A hydraulic hand tool that works upside down needs an oil reservoir without an air space. It sits inside the tubular handle. Depths are from the lower face of a Ø40 collar on the pump body.

- Body: below the collar is a groove Ø34, 4.5 mm wide, then a Ø37 rim to 6 mm. The reservoir is fixed and sealed here.
- An O-ring 32 x 2.5 goes round the joint. The handle's Ø40 bore then slides over it.
- Room in the handle: Ø40 down to 11.5 mm, then Ø25 narrowing to Ø21 at 13.5 mm, then Ø21 down to 220 mm. Air can enter around the reservoir.
- Far end: an opening for filling, closed by a barbed plug with a Ø7.6 barb and a Ø6.6 neck 5 mm long.
- A full ram stroke takes 11.5 ml. The reservoir should hold at least 20 ml.
- Mineral oil, -10 to +50 °C, no pressure.
- Yearly quantity: 5,000.

A thin rubber bag lets the outside air push it in as oil leaves, so it needs no vent and lets in no air in any position. NBR stands mineral oil. It is moulded on a core, with a wall of 1.2 mm.

The long part is 17 mm inside and 19.4 mm outside, which leaves 0.8 mm a side in the Ø21 tube. It is 122.5 mm long and holds 227 mm² × 122.5 mm = 27.8 ml, more than twice a full stroke.

The top widens to fit over the Ø37 rim, and its lip drops into the groove behind. The lip is moulded at Ø33.2 for a Ø34 groove, so it grips by itself before the O-ring goes on. To pass the rim it stretches by 37 / 33.2, or 11%. The core comes out the same way.

The tail narrows to a Ø6 neck 10 mm long, which the plug's barb stretches to Ø7.6. Its wall is thicker there, 1.8 mm.

The model, in CadQuery:

```python
"""Bladder."""

import cadquery as cq

SPIGOT_D = 37
SPIGOT_END = -21
LIP_D, LIP_FROM, LIP_TO = 34, -19.5, -15  # groove for the bladder's lip
BLADDER_WALL, BLADDER_BORE, BLADDER_L, TAIL_BORE, TAIL_L = 1.2, 17, 170, 6, 10
LIP_TIGHT = 0.4
LIP_BORE = LIP_D - 2 * LIP_TIGHT


def turned(outline):
    """Revolves the corners (diameter, z) about Z."""
    return (
        cq.Workplane("XZ")
        .polyline([(d / 2, z) for d, z in outline])
        .close()
        .revolve(360, (0, 0, 0), (0, 1, 0))
    )


def bladder_form(wall):
    """The bladder's inside, or with wall its outside.

    Z points up, from 0 at 15 mm above the collar's lower face; BLADDER_L counts from there too.
    """
    w = 2 * wall
    return turned([
        (0, LIP_TO),
        (LIP_BORE + w, LIP_TO),
        (LIP_BORE + w, LIP_FROM + wall),
        (SPIGOT_D + w, LIP_FROM + wall),
        (SPIGOT_D + w, SPIGOT_END - 1 - wall / 2),
        (SPIGOT_D - 3 + wall, SPIGOT_END - 2.5 - wall),
        (BLADDER_BORE + 6 + wall, SPIGOT_END - 3.5 - wall),
        (BLADDER_BORE + w, SPIGOT_END - 6.5 - wall / 2),
        (BLADDER_BORE + w, 2 * TAIL_L - BLADDER_L),
        (TAIL_BORE + 1.5 * w, TAIL_L - BLADDER_L),
        (TAIL_BORE + 1.5 * w, -BLADDER_L),
        (0, -BLADDER_L),
    ])


result = bladder_form(BLADDER_WALL).cut(bladder_form(0))
```
